Soft tip for a toy dart that should stick to smooth doors and windows. Measure along the dart from its tail.

The polypropylene shaft is 4.4 mm across and ends at 58 mm. Between 51.5 and 55 mm it has a groove, 3 mm across at the bottom. When the dart is pushed fully home, the barrel's mouth lies at about 41 mm. Four more darts sit round it, the nearest with their axes 12.1 mm away, and their tips must not touch.

The dart strikes with 0.08 J at most, and the toy standard allows 2,500 J/m² of striking face. The whole dart must be at least 57 mm long, and the tip must not come off at 90 N, because a child could swallow it. Five per toy, so 500,000 a year.

A tip that is only pushed on could be pulled off, so this one is injection-moulded in TPE straight onto the shaft. A grade that bonds to polypropylene is needed.

The sleeve covers the shaft from 49 to 58 mm. Over that length the bond has about π x 4.4 x 9 = 124 mm², so 90 N loads it with 0.7 MPa. The TPE also fills the groove, as a second hold if the bond is poor. The pull is still to be tested.

The cup is 11 mm across. That leaves 1.1 mm to the next dart's cup, and spreads 0.08 J over 95 mm²: 840 J/m², a third of the limit. It thins to a lip of about 0.7 mm, which seals on glass, and the dish behind it is 3.6 mm deep. Solid TPE between the dish and the shaft's end cushions the blow. With its tip the dart measures 65 mm.

The part in OpenSCAD (millimetres):

```openscad
// Dart cup.

$fn = 96;

DART_L = 65;
DART_D = 4.4;
DART_SEAT = [49, 58];
CUP_D = 11;
CUP_SLEEVE_D = 7.4;
CUP_LIP = 0.5;
DART_KEY = [51.5, 55];  // the cup is moulded on, bonds to the shaft and fills this groove
DART_KEY_D = 3;

start = DART_SEAT[0];
end = DART_SEAT[1];
radius = DART_D / 2;
sleeve = CUP_SLEEVE_D / 2;

function unit(v) = v / norm(v);

// The arc of radius r that rounds corner p on the way from a to b.
function rounded(a, p, b, r, steps = 16) =
    let (
        u = unit(a - p),
        v = unit(b - p),
        half = acos(u * v) / 2,
        centre = p + unit(u + v) * r / sin(half),
        first = p + u * r / tan(half) - centre,
        from = atan2(first[1], first[0]),
        sweep = -sign(cross(u, v)) * (180 - 2 * half)
    )
    [for (i = [0:steps])
        centre + r * [cos(from + sweep * i / steps), sin(from + sweep * i / steps)]];

// The shaft's half section under the cup, from its tip down.
dart_head = [
    [0, end],
    [radius - 0.4, end - 0.1],
    [radius, end - 0.6],
    [radius, DART_KEY[1]],
    [DART_KEY_D / 2, DART_KEY[1] - 0.05],
    [DART_KEY_D / 2, DART_KEY[0] + 0.5],
    [radius, DART_KEY[0]]
];

// Corners of the cup's outside and inside.
foot = [sleeve - 0.2, start];
neck = [sleeve + 0.1, DART_L - 3.5];
rim = [CUP_D / 2, DART_L - CUP_LIP];
lip = [CUP_D / 2 - CUP_LIP, DART_L];
bowl = [sleeve - 1.2, DART_L - 3];
bottom = [0, DART_L - 3.6];

module cup() {
    rotate_extrude()
        polygon(concat(
            dart_head,
            [[radius, start], foot],
            rounded(foot, neck, rim, 3),
            [rim, lip],
            rounded(lip, bowl, bottom, 3),
            [bottom]
        ));
}

cup();
```
